- Covers the solder terminals on a spindle motor's side and carries its power socket.
- Coordinates: (mm behind the housing's front face, mm above the axis); heights from the housing's flat side, which is 38 mm tall.
- Housing: M2.5 threads, 5.5 mm deep, at (5.5, ±11.5) and (53, ±11.5).
- To enclose: lead bush, 8.5 mm collar at (10.5, 0); terminals and earth screw from 16.5 to 27.5, at ±3.5, up to 10 mm high. The terminals are soldered with this part in place.
- Socket: M12 x 1, pointing outward; 10 mm of thread, 3 mm solder cups, 14 mm hexagon.
- Lid: 30.8 x 30 mm, from 9.1 to 39.9; M2.5 screws at (12, -11.5) and (33, 11.5).
- Rubber gaskets under part and lid: 2 mm wide, 1.5 thick, to be squeezed 20%.
- A hand may lean on it with 300 N.
- Dust, coolant mist; 300 a year.

Soldering with the box in place calls for a window, so the middle is a low deck, 17 mm high, with a 21 x 15 mm opening over the terminals. Behind it a tower rises to 29 mm for the socket. Its 16 mm of depth over the 13 mm wiring room takes the thread and the solder cups.

At 300 a year I mill it from 6061-T6 and paint it black. The room has 3.5 mm corners and the tower's foot a 3 mm radius, so ordinary cutters reach them.

Both gaskets lie in rebates 1.2 mm deep, so metal meets metal at 20% squeeze. The rebates are 2.5 mm wide: 2.5 x 1.2 equals the rubber's 2 x 1.5 mm², which gives it room to spread.

All four screw heads seat 21 mm up, on the front step and in bores in the tower, so one screw length serves. A hand on the tower's outer edge pulls the upper two with 300 x 29 / (2 x 26.5) = 164 N each.

The part in OpenSCAD (millimetres):

```openscad
// Connector box. x runs from its front end, 2 mm behind the housing's front face;
// y points down from the axis, and z outward from the housing's flat side.

$fn = 96;

BOX_L = 55;
BOX_W = 30;
STEP_L = 7;
STEP_H = 21;
DECK_H = 17;
DECK_R = 3;
TOWER_X = 38;
TOWER_H = 29;
LID_TAP = 6;
RIB_X = 33.5;
SCREW_Y = 11.5;
M25 = 2.5;
M25_CLEAR = 2.9;
M25_BORE = 5;
BOX_SCREWS = [for (x = [3.5, BOX_L - 4], y = [-SCREW_Y, SCREW_Y]) [x, y]];
LID_SCREWS = [[STEP_L + 3, SCREW_Y], [RIB_X - 2.5, -SCREW_Y]];
ROOM_X = [4, 51];
ROOM_W = 15;
ROOM_H = 13;
ROOM_R = 3.5;
WINDOW_X = [STEP_L + 4, TOWER_X - 6];
SOCKET_X = (TOWER_X + BOX_L) / 2;
SOCKET_D = 12;
SOCKET_TAP = 12;
REBATE_W = 2.5;
REBATE_H = 1.2;
eps = 0.01;

module room_section(xs, margin = 0) {
    translate([(xs[0] + xs[1]) / 2, 0])
        offset(r = ROOM_R + margin)
            square([xs[1] - xs[0] - 2 * ROOM_R, ROOM_W - 2 * ROOM_R], center = true);
}

module side() {
    steps = $fn / 4;
    polygon(concat(
        [[0, 0], [BOX_L, 0], [BOX_L, TOWER_H], [TOWER_X, TOWER_H]],
        [for (i = [0 : steps])
            let (a = -90 * i / steps)
            [TOWER_X - DECK_R + DECK_R * cos(a), DECK_H + DECK_R + DECK_R * sin(a)]],
        [[STEP_L, DECK_H], [STEP_L, STEP_H], [0, STEP_H]]
    ));
}

// Hole from height z down to the given depth, open at the top
module hole(d, z, depth) {
    translate([0, 0, z - depth])
        cylinder(d = d, h = depth + eps);
}

difference() {
    rotate([90, 0, 0])
        linear_extrude(BOX_W, center = true)
            side();

    // Room and lid window
    translate([0, 0, -eps]) {
        linear_extrude(ROOM_H + eps) room_section(ROOM_X);
        linear_extrude(DECK_H + 2 * eps) room_section(WINDOW_X);
        linear_extrude(REBATE_H + eps) room_section(ROOM_X, REBATE_W);
    }
    translate([0, 0, DECK_H - REBATE_H])
        linear_extrude(REBATE_H + eps) room_section(WINDOW_X, REBATE_W);

    // Socket
    translate([SOCKET_X, 0]) {
        hole(SOCKET_D - 1, TOWER_H, TOWER_H - ROOM_H + 1);
        hole(SOCKET_D, TOWER_H, SOCKET_TAP);
    }

    // Box screws, with their heads sunk to step height in the tower
    for (p = BOX_SCREWS)
        translate(p) {
            hole(M25_CLEAR, TOWER_H, TOWER_H + eps);
            if (p[0] > TOWER_X)
                hole(M25_BORE, TOWER_H, TOWER_H - STEP_H);
        }

    // Lid screws
    for (p = LID_SCREWS)
        translate(p)
            hole(M25, DECK_H, LID_TAP);
}
```
